When the camera lift of a sewer crawler comes down, a link on each side lands on a domed rubber buffer, 15 mm across with an M4 x 10 stud, and this piece holds that buffer outside the hull. Measured outward from the deck's side wall, it stands on a ledge 11 mm wide, where two of the deck's own M4 screws sit 6 mm out and 40 mm apart; the buffer's axis is midway between them, 23 mm out, with its seat 13 mm above the ledge, and the tyre begins 63 mm out. If the lift motor stalls against the stop, one buffer may take 300 N downward, in sewage and grit, and 300 pieces are needed a year.

The buffer hangs 12 mm beyond the ledge, so the piece is a short bracket. Its 300 N make 3.6 N m about the ledge's edge. The two screws, 5 mm inside that edge, hold this with 360 N each, which M4 does easily.

I mill it from 6061 plate and anodise it against the wet. A block 13 mm thick puts the buffer at its height with no step, and lets the 10 mm stud engage fully in a tapped through hole. Bending at the ledge's edge is only 3.6 N m / 1,520 mm³ = 2.4 MPa.

In plan it is 54 mm long at the deck, to take both screws, and tapers to 19 mm at the outside, just wider than the buffer. The inner edge stays 0.5 mm off the deck's wall, so the screws alone place it. Corners are rounded to 3 mm.

The model, in build123d:

```python
"""Link rest. Stands on the deck's ledge, and holds a buffer under the lower link; y runs outward from the middle plane"""

import math
from build123d import *

CLEAR = {1.6: 1.8, 2: 2.4, 2.5: 2.9, 3: 3.4, 4: 4.5, 5: 5.5, 6: 6.6, 8: 9}
HULL_W = 126
LEDGE_Y, LEDGE_X = 58, 200.5
DECK_SCREWS = [(x, s * LEDGE_Y) for s in (-1, 1) for x in [-188 + 36 * k for k in range(4)] + [-12 + 40 * k for k in range(6)]] + [(s * LEDGE_X, y) for s in (-1, 1) for y in (-22, 22)]
REST_X, REST_L, REST_Y, REST_H, BUFFER_D = 168, 54, (52.5, 83), 13, 15  # between the hull and the front wheels
LINK_T = 6
LOWER_IN = 72
Z = Vector(0, 0, 1)
DOWN = (Align.CENTER, Align.CENTER, Align.MAX)


def chamfered(points):
    """The corners of an outline; a third number chamfers that corner."""
    corners = []
    for before, p, after in zip(points[-1:] + points[:-1], points, points[1:] + points[:1]):
        for q in (before, after) if len(p) == 3 else ():
            share = p[2] / math.dist(p[:2], q[:2])
            corners.append((p[0] + (q[0] - p[0]) * share, p[1] + (q[1] - p[1]) * share))
        corners += [p] * (len(p) == 2)
    return corners


def outline(points, plane=Plane.XZ, radius=0):
    """A sketch through these corners. On the XZ plane it is the half section (r, z) of a turned piece."""
    with BuildSketch(plane, mode=Mode.PRIVATE) as sketch:
        with BuildLine():
            Polyline(*chamfered(points), close=True)
        make_face()
        if radius:
            fillet(sketch.vertices(), radius)
    return sketch.sketch


def drill(places, d, deep, lead=0):
    """Holes down the -z of each place, with a chamfer or countersink of that width."""
    with Locations(*places):
        Cylinder(d / 2, deep, align=DOWN, mode=Mode.SUBTRACT)
        if lead:
            Cone(d / 2, d / 2 + lead, lead, align=DOWN, mode=Mode.SUBTRACT)


REST_SCREWS = [(x, y) for x, y in DECK_SCREWS if abs(x - REST_X) < REST_L / 2 and abs(y) == LEDGE_Y]

half = [(REST_L / 2, REST_Y[0]), (REST_L / 2, HULL_W / 2 + 2), (BUFFER_D / 2 + 2, REST_Y[1])]
with BuildPart() as rest:
    extrude(outline(half + [(-x, y) for x, y in half[::-1]], Plane.XY, 3), amount=REST_H, dir=Z)
    drill([Pos(x - REST_X, y, REST_H) for x, y in REST_SCREWS if y > 0], CLEAR[4], REST_H)
    drill([Pos(0, LOWER_IN + LINK_T / 2, REST_H)], 4, REST_H)  # M4

result = rest.part
```
